On top of our carrier's arch sits a small equipment box, built round the arch's two hoops. Please design the plate that closes its left end, 100 a year.

Seen from the side, with the upper hoop's centre as datum:
- Upper hoop: 30 mm tube at 0, 0. Lower hoop: 30 mm tube, 100 mm forward and 78 mm down.
- Inside faces of the box: roof 10 mm above, front wall 108 mm forward, floor 73 mm below, door lip 11 mm aft. These are 2 mm steel sheets. Roof and front wall are one folded piece, floor and lip another, with 2 mm inside bend radii.
- The plate also ties the two hoops together, and locates roof and floor while the box is welded up.

The equipment weighs under 3 kg, with shocks of 2 g. Rain and spray; everything is coated after welding.

The loads are tiny, under 60 N, so fit and welding decide this plate. It is flat 3 mm S235, like its neighbours a plain weldable steel, and stiff enough to serve as the jig for the rest of the box.

It fills the inside of the box exactly, 119 mm long and 83 mm high, so roof, front wall, floor and lip all lie against its edges and take their places from it. Two corners are bevelled by 3 mm, because the folded sheets' inside radii would otherwise hold the plate off.

The other two corners are bitten out by circles of 30.2 mm, centred on the hoops. Each bite cradles its hoop with 0.1 mm of play and sets the distance between the two before they are welded.

There are no holes and no bends, so laser cutting finishes it.

The part in FreeCAD (millimetres):

```python
"""Box end. x runs forward and y up; the upper hoop's centre is at (750, 1488). BOX_FRONT is on the door's side, aft; BOX_BACK is the front wall's inside face."""

import FreeCAD as App
import Part
from FreeCAD import Vector

HOOP_D = 30
HIGH_Y, HIGH_Z, LOW_Y, LOW_Z = 750, 1488, 850, 1410
BOX_T = 2
BOX_END_T = 3
BOX_FLOOR = 1413
BOX_ROOF = 1498
BOX_BACK = 858
DOOR_Y = HIGH_Y - HOOP_D / 2
CONDUIT_Y = 790
CONDUIT_Z = 1456
BOX_FRONT = DOOR_Y + BOX_T
hole = 0

front, floor = BOX_FRONT + BOX_T, BOX_FLOOR + BOX_T
points = [(front, floor + 3), (front + 3, floor), (BOX_BACK, floor), (BOX_BACK, BOX_ROOF - 3), (BOX_BACK - 3, BOX_ROOF), (HIGH_Y, BOX_ROOF), (front, HIGH_Z)]
outline = Part.makePolygon([Vector(x, y, 0) for x, y in points + points[:1]])
plate = Part.Face(outline).extrude(Vector(0, 0, BOX_END_T))
for x, y in ((HIGH_Y, HIGH_Z), (LOW_Y, LOW_Z)):
    plate = plate.cut(Part.makeCylinder(HOOP_D / 2 + 0.1, BOX_END_T, Vector(x, y, 0)))
if hole:
    plate = plate.cut(Part.makeCylinder(hole / 2, BOX_END_T, Vector(CONDUIT_Y, CONDUIT_Z, 0)))

result = plate.removeSplitter()
Part.show(result)
```
